The landing gear of a spraying drone has a short side rail on each side. A cross bar joins the two, so that the legs don't spread on landing. This piece joins bar to rail.

- Datum: the rail's axis. The rail is an 18 mm carbon tube, level, running fore and aft.
- The bar is also an 18 mm carbon tube, level, at right angles to the rail, with its axis 24 mm above.
- Neither tube is drilled here.
- The bar has to slide and be set without freeing the rail.
- A hard landing pulls up to 280 N along the bar.
- 600 a year, for use in mud and spray.

Two tubes set one after the other need two separate grips, so the block has two slit collars at right angles, each with its own M3 screw. It is milled from 6061-T6 flat bar in three set-ups.

The bores are 18.1 mm. With their axes 24 mm apart, 5.9 mm of metal stays between them. The body measures 24 mm along the bar and 24 mm along the rail, which leaves nearly 3 mm of wall round each tube and 24 mm of grip along it.

The bar is held by friction: 280 N at 0.15 asks for about 930 N in its screw. The slits are 1.5 mm wide and cut right through, so the collars close along their whole length. The ears narrow to 12 mm, short enough for an M3 x 12 screw.

The model, in build123d:

```python
"""Cross clamp. Two slit collars at right angles: the side rail runs along z, the cross bar along y.

The origin lies on the rail's axis and -x points up, so the bar is at x = -24.
"""

from build123d import *

UP = (Align.CENTER, Align.CENTER, Align.MIN)
DOWN = (Align.CENTER, Align.CENTER, Align.MAX)
CLEAR = {3: 3.4, 4: 4.5}  # clearance holes, ISO 273
INSIDE_R = 5.2  # inside corners of the milled fittings
EDGE = 0.5  # lead-in chamfers
BAR_OFFSET = 24
GRIP_D, GRIP_BORE = 24, 18.1  # the slit collar: outside and bore
EAR_W, EAR_R, EAR_CORNER, PINCH_R = 12, 19, 1.5, 15.5
SLIT_W, SLIT_SAW, SLIT_REACH, BLIND_REACH = 1.5, 40, 1.5, 4  # the saw cuts SLIT_REACH into the bore; both collars are slit right through, so the blind values aren't used
SLIT_R, BLIND_SLIT_R = (GRIP_BORE / 2 - reach + SLIT_SAW / 2 for reach in (SLIT_REACH, BLIND_REACH))
CROSS_CLAMP_H, BAR_SHOULDER, BAR_ROUND = 24, 11, 6


def cut_pinch_hole(place):
    """An M3 screw across a slit: clear on the side that the place's z points to, tapped on the other."""
    with Locations(place):
        Cylinder(CLEAR[3] / 2, EAR_W, align=UP, mode=Mode.SUBTRACT)
        Cylinder(3 / 2, EAR_W, align=DOWN, mode=Mode.SUBTRACT)


def cut_slit(plane, start, end):
    """What a slitting saw leaves when its centre runs from start to end."""
    with BuildSketch(plane, mode=Mode.PRIVATE) as kerf:
        SlotCenterPoint(((start[0] + end[0]) / 2, (start[1] + end[1]) / 2), end, SLIT_SAW)
    extrude(kerf.sketch, amount=SLIT_W / 2, both=True, mode=Mode.SUBTRACT)


def collar_outline(back=0, back_w=EAR_W):
    """The ring round an 18 mm tube with its pinch ear toward +x, and an arm that reaches back toward -x."""
    with BuildSketch() as outline:
        Circle(GRIP_D / 2)
        Rectangle(EAR_R, EAR_W, align=(Align.MIN, Align.CENTER))
        if back:
            Rectangle(back, back_w, align=(Align.MAX, Align.CENTER))
        fillet(outline.vertices().filter_by(lambda v: abs(v.X) < GRIP_D / 2 and abs(abs(v.Y) - EAR_W / 2) < 0.01), INSIDE_R)
        fillet(outline.vertices().filter_by(lambda v: abs(v.X) > GRIP_D / 2 + INSIDE_R), EAR_CORNER)
    return outline.sketch


def cut_bore(mouth, depth, through=False):
    """The seat of an 18 mm tube, going in against the z of its mouth, with its lead-in."""
    ends = [mouth, mouth * Pos(0, 0, -depth) * Rot(180, 0, 0)]
    with Locations(mouth):
        Cylinder(GRIP_BORE / 2, depth, align=DOWN, mode=Mode.SUBTRACT)
    with Locations(*ends[:1 + through]):
        Cone(GRIP_BORE / 2, GRIP_BORE / 2 + EDGE, EDGE, align=DOWN, mode=Mode.SUBTRACT)


def pinch(z):
    return Location((PINCH_R, 0, z), (-90, 0, 0))


BAR_PINCH = Pos(-BAR_OFFSET - PINCH_R, 0, 0)

shoulder = BAR_OFFSET + BAR_SHOULDER
with BuildPart() as clamp:
    extrude(collar_outline(BAR_OFFSET + EAR_R, GRIP_D), amount=CROSS_CLAMP_H / 2, both=True)
    with BuildSketch(Plane.XZ) as side:
        Rectangle(2 * shoulder, CROSS_CLAMP_H)
        fillet(side.vertices().group_by(Axis.X)[0], BAR_ROUND)
        Rectangle(4 * shoulder, EAR_W)
    extrude(amount=GRIP_D, both=True, mode=Mode.INTERSECT)
    cut_bore(Pos(0, 0, CROSS_CLAMP_H / 2), CROSS_CLAMP_H, through=True)
    cut_bore(Location((-BAR_OFFSET, GRIP_D / 2, 0), (-90, 0, 0)), GRIP_D)
    cut_pinch_hole(pinch(0))
    cut_pinch_hole(BAR_PINCH)
    cut_slit(Plane.XZ, (SLIT_R, -SLIT_SAW), (SLIT_R, SLIT_SAW))
    cut_slit(Plane.XY, (-BAR_OFFSET - SLIT_R, -SLIT_SAW), (-BAR_OFFSET - SLIT_R, SLIT_SAW))

result = clamp.part
```
